Users fill and drain a roller drum through this part, which holds a G 1 screw plug in the drum's flat end. The end is 3 mm steel sheet with a 40.4 mm hole, whose centre lies 39.5 mm from the inside of the drum's wall; a welding torch must reach round between the two. The plug has 16 mm of thread under a 39 mm collar, and seals on a flat fibre ring of 39 mm outside, 33.3 mm bore and 2 mm thickness. It is tightened to about 30 Nm. When the port is at the bottom, nothing inside may hold water back. The joint to the sheet must pass a 10 kPa leak test. The run is 2,000 a year.

The sheet is too thin for a G 1 thread, so the thread needs a ring of its own. I turn it from thick S235 tube and weld it in.

A 40 mm spigot, 3 mm long, centres it in the hole and ends flush with the inside of the sheet, so it forms no dam. The 45 mm body rests on the outside and leaves 17 mm to the drum's wall for the torch.

The body stands 11 mm high. Its face has a recess 40 mm across and 1 mm deep, which centres the fibre ring and leaves half its thickness proud for the plug's collar to clamp. Below the recess, 13 mm remains for the thread, more than five pitches. The ring is bored 30.75 mm, which leaves the tap 1.25 mm of metal all round; a bore of 33.25 mm, the thread's outside diameter, would leave it none, and the plug couldn't hold. The G 1 thread is tapped after welding, so that heat can't distort it. The model shows the bore before tapping.

The part in FreeCAD (millimetres):

```python
"""Fill boss."""

import FreeCAD as App
import Part
from FreeCAD import Vector

HEAD_T = 3
CHAMFER = 0.5  # on the outer edge of the body's face
G1_CORE_D = 30.75  # bore for the G 1 thread, which is tapped after welding
BOSS_D, BOSS_H = 45, 11
SPIGOT_D, SPIGOT_L = 40, HEAD_T  # flush inside, so that it holds back no water
RECESS_D, RECESS_DEPTH = 40, 1  # centres the ring

body = Part.makeCylinder(BOSS_D / 2, BOSS_H)
top_edges = [e for e in body.Edges if e.CenterOfMass.z > BOSS_H - 0.01]
body = body.makeChamfer(CHAMFER, top_edges)

spigot = Part.makeCylinder(SPIGOT_D / 2, SPIGOT_L, Vector(0, 0, -SPIGOT_L))
bore = Part.makeCylinder(G1_CORE_D / 2, BOSS_H + SPIGOT_L + 2, Vector(0, 0, -SPIGOT_L - 1))
recess = Part.makeCylinder(RECESS_D / 2, RECESS_DEPTH + 1, Vector(0, 0, BOSS_H - RECESS_DEPTH))

boss = body.fuse(spigot).cut(bore).cut(recess).removeSplitter()

result = boss
Part.show(result)
```
